Job: the right leg at the foot end of a wooden lounger, 1,500 a year. Datum is the frame's foot end and the side rail's lower edge, 275 mm above the ground. The rail above is 25 mm thick; the leg's outer face must be flush with it.

Inside the rail, the end joint fills the last 25 mm, and a seat slat's mortise begins 59 mm up. On the side toward the head, a brace 25 mm thick and 75 mm high meets the leg right under the rail, in line with it. A stretcher, 50 mm high and 25 mm thick with 8 mm corner radii, joins the two foot legs. It is centred 37.5 mm from the foot end and 130 mm down, and ends 8 mm short of the leg's outer face.

The leg carries 570 N, gets dragged, and stands on wet ground. No fixing may show outside.

Teak stands wet ground uncoated. The leg is 75 × 35 mm: flush outside, it passes the rail by 10 mm inside, which gives depth for the stretcher. Its housing goes in 27 mm and leaves 8 mm outside; the stretcher bottoms there and sets the legs' spacing.

A tenon of 36 × 12 × 40 mm is glued into the rail. Centred 54 mm from the foot end, it leaves 11 mm of rail beside the end joint, and it stays below the slat's mortise. An 8 mm peg from inside backs up the glue. The weight itself goes through the shoulders, at about 0.5 MPa.

A 10 mm dowel hole, 21 mm deep, takes the brace. The foot's front and rear edges are rounded 5 mm, so they splinter less when dragged. The leg is sawn, then routed; the peg and dowel holes are drilled in a jig.

CAD program (FreeCAD, mm):

```python
"""Right foot leg."""

import FreeCAD as App
import Part
from FreeCAD import Vector

RIGHT = -1
FIT = 0.2  # room for waterproof polyurethane glue in a joint
LEAD_IN = 1.5  # chamfer on the ends of hidden tenons
HEIGHT = 350
RAIL_H, RAIL_T = 75, 25
RAIL_Z = HEIGHT - RAIL_H
LEG_W, LEG_T, LEG_EDGE, FOOT_R = 75, 35, 3, 5
LEG_Y = (LEG_T - RAIL_T) / 2  # the leg is flush with the rail's outer face
STRETCHER_H, STRETCHER_T, STRETCHER_EDGE = 50, 25, 8
FOOT_STRETCHER_DROP = 130
STRETCHER_HOUSING = 27  # the stretcher bottoms in it, and so sets the legs' spacing
LEG_TENON_X, LEG_TENON_W, LEG_TENON_T, LEG_TENON_L = 54, 36, 12, 40  # round-edged, clear of the corner joint
LEG_PEG_Z = 16
BRACE_DOWEL_DROP = 36
DOWEL_D = 10
DOWEL_HOLE_DEPTH = 21
LEG_PEG_D = 8
PEG_FIT = 0.1

side = -RIGHT
length = RAIL_Z
stretcher_drop = FOOT_STRETCHER_DROP


def edges_along(shape, axis):
    """Straight edges parallel to an axis."""
    return [
        e for e in shape.Edges
        if (e.Vertexes[-1].Point - e.Vertexes[0].Point).cross(axis).Length < 1e-6
    ]


post = Part.makeBox(LEG_W, LEG_T, length, Vector(0, -side * LEG_Y - LEG_T / 2, -length))
post = post.makeFillet(LEG_EDGE, edges_along(post, Vector(0, 0, 1)))

# rounded foot
foot = Part.makeBox(LEG_W, 2 * LEG_T, 2 * length, Vector(0, -LEG_T, -length))
foot = foot.makeFillet(FOOT_R, edges_along(foot, Vector(0, 1, 0)))

housing_w = STRETCHER_T + FIT
housing_h = STRETCHER_H + FIT
housing_y = -side * (LEG_T / 2 + LEG_Y - STRETCHER_HOUSING / 2)
housing = Part.makeBox(
    housing_w,
    STRETCHER_HOUSING,
    housing_h,
    Vector(
        (LEG_W - housing_w) / 2,
        housing_y - STRETCHER_HOUSING / 2,
        -stretcher_drop - housing_h / 2,
    ),
)
housing = housing.makeFillet(STRETCHER_EDGE + FIT / 2, edges_along(housing, Vector(0, 1, 0)))

r = LEG_TENON_T / 2
x1 = LEG_TENON_X - LEG_TENON_W / 2
x2 = LEG_TENON_X + LEG_TENON_W / 2
outline = Part.Wire([
    Part.LineSegment(Vector(x1 + r, -r, 0), Vector(x2 - r, -r, 0)).toShape(),
    Part.Arc(Vector(x2 - r, -r, 0), Vector(x2, 0, 0), Vector(x2 - r, r, 0)).toShape(),
    Part.LineSegment(Vector(x2 - r, r, 0), Vector(x1 + r, r, 0)).toShape(),
    Part.Arc(Vector(x1 + r, r, 0), Vector(x1, 0, 0), Vector(x1 + r, -r, 0)).toShape(),
])
tenon = Part.Face(outline).extrude(Vector(0, 0, LEG_TENON_L))
tenon_end = max(tenon.Faces, key=lambda f: f.CenterOfMass.z)
tenon = tenon.makeChamfer(LEAD_IN, tenon_end.Edges)

peg_hole = Part.makeCylinder(
    (LEG_PEG_D + PEG_FIT) / 2,
    2 * LEG_T,
    Vector(LEG_TENON_X, -LEG_T, LEG_PEG_Z),
    Vector(0, 1, 0),
)

dowel_hole = Part.makeCylinder(
    DOWEL_D / 2,
    DOWEL_HOLE_DEPTH,
    Vector(LEG_W, 0, -BRACE_DOWEL_DROP),
    Vector(-1, 0, 0),
)

result = post.common(foot).cut(housing).fuse(tenon).cut(peg_hole).cut(dowel_hole)
Part.show(result)
```
